This is the side wall of a machine's electrical console, opposite its door. Measure from the lower rear corner, u forward and v up, in mm.

- It closes a folded front whose inner contour runs from (509, 0) up to (509, 831), slopes to (231, 1118), and runs back to (0, 1118). The inner bend radius is 2. A floor and a rear partition also meet the wall.
- Air outlet filter: snaps into a 177 square cut-out in sheet of 2 mm, centred at (116, 1005). Its rim outside is 204 square.
- Main switch at (106, 860); three brake-release controls at v 880, u 186, 236 and 286. All are 22 mm devices for Ø22.5 holes.
- Two M25 cable glands at (106, 60) and (306, 60).
- Four welded bosses inside, at u 58 and 454, v 132 and 793, carry 22 kg of switchgear, whose centre of mass lies about 80 inside the wall.
- The joints must be tight to IP54. The rear outer edge can be touched.
- One per machine, 100 a year.

The outlet filter's clips decide the thickness: 2 mm sheet. That also carries 22 kg through four welded bosses: the weight runs down along the wall, and its lever of 80 mm pulls each upper boss inward with only 13 N (216 N x 80 / 661, shared by two). DC01 cuts and welds cleanly, and a flat laser blank needs no tool.

The outline is the front's inner contour, with radius 2 at both ends of the slope so that it sits into the bends. The wall lies inside the folded front. MIG stitches along its edge join the two, and sealant closes the seam, as it does along the floor and the partition.

All openings are cut in the same pass: the 177 square with corners of radius 1, four holes of Ø22.5, and two of Ø25.5 for the glands. The big cut-out leaves 24 mm of sheet above it and 27 behind, enough for the filter's rim. I break only the rear outer edge, by 0.3 mm.

The part in build123d (millimetres):

```python
"""Console wall, in the machine's coordinates: x = -234 - u, y = 180 + v. Its outer face is z = 2."""

from functools import cache
from build123d import *

EDGE_BREAK = 0.3  # on the cut edges of sheet that a hand meets
DECK_Z = 180
CAB_FRONT = -745
CAB_SPLIT = -234
CAB_TOP = 1300
SHEET = 2
BEND_R = 2
SLOPE_Z, SLOPE_Y = 1012, -466
OUTLET_CUT = 177
OUTLET_AT = (-350, 1185)
BUTTON_HOLE = 22.5
ISOLATOR_AT, GLANDS = (-340, 1040), [(-340, 240), (-540, 240)]  # main switch; glands for the mains and for the signal cable
RELEASE_AT = [(y, 1060) for y in (-520, -470, -420)]  # key switch, button and socket that release a brake
CUT = Mode.SUBTRACT


def outline(points):
    """A polygon; a third number rounds that corner."""
    with BuildSketch() as sketch:
        Polygon(*[p[:2] for p in points], align=None)
        for p in points:
            if len(p) > 2 and p[2]:
                fillet(sketch.vertices().sort_by_distance((p[0], p[1], 0))[0], p[2])
    return sketch.sketch


def oblong(w, h, r=0, at=(0, 0)):
    return outline([(at[0] + i * w / 2, at[1] + j * h / 2, r) for i, j in ((-1, -1), (1, -1), (1, 1), (-1, 1))])


def inset(points, by):
    """The corners of an anticlockwise polygon, moved inward."""
    moved = []
    for a, b, c in zip(points[-1:] + points[:-1], points, points[1:] + points[:1]):
        u, v = (Vector(*b) - Vector(*a)).normalized(), (Vector(*c) - Vector(*b)).normalized()
        step = Vector(-u.Y - v.Y, u.X + v.X) * (by / (1 + u.dot(v)))
        moved.append((b[0] + step.X, b[1] + step.Y))
    return moved


def prism(sketch, z0, z1, plane=Plane.XY, mode=Mode.ADD):
    extrude(plane.offset(z0) * sketch, amount=z1 - z0, dir=plane.z_dir, mode=mode)


def rod(d, z0, z1, spots=((0, 0),), plane=Plane.XY, mode=Mode.ADD):
    with Locations(*[plane.location * Pos(u, v, (z0 + z1) / 2) for u, v in spots]):
        Cylinder(d / 2, abs(z1 - z0), mode=mode)


def drill(spots, d, z0, z1, plane=Plane.XY):
    rod(d, z0, z1, spots, plane, CUT)


def console_side(low):
    return [(CAB_FRONT, low), (CAB_SPLIT, low), (CAB_SPLIT, CAB_TOP), (SLOPE_Y, CAB_TOP), (CAB_FRONT, SLOPE_Z)]


def wall_outline():
    """A side wall fits inside the console's front."""
    inner = inset(console_side(DECK_Z), SHEET)
    return outline([(inner[0][0], DECK_Z), (CAB_SPLIT, DECK_Z), (CAB_SPLIT, inner[2][1]), (*inner[3], BEND_R), (*inner[4], BEND_R)])


@cache
def make_console_wall():
    with BuildPart() as wall:
        prism(wall_outline(), 0, SHEET)
        prism(oblong(OUTLET_CUT, OUTLET_CUT, 1, OUTLET_AT), 0, SHEET, mode=CUT)
        drill([ISOLATOR_AT, *RELEASE_AT], BUTTON_HOLE, 0, SHEET)
        drill(GLANDS, 25.5, 0, SHEET)
        chamfer(wall.edges().group_by(Axis.Z)[-1].sort_by(Axis.X)[-1], EDGE_BREAK)
    return wall.part


result = make_console_wall()
```
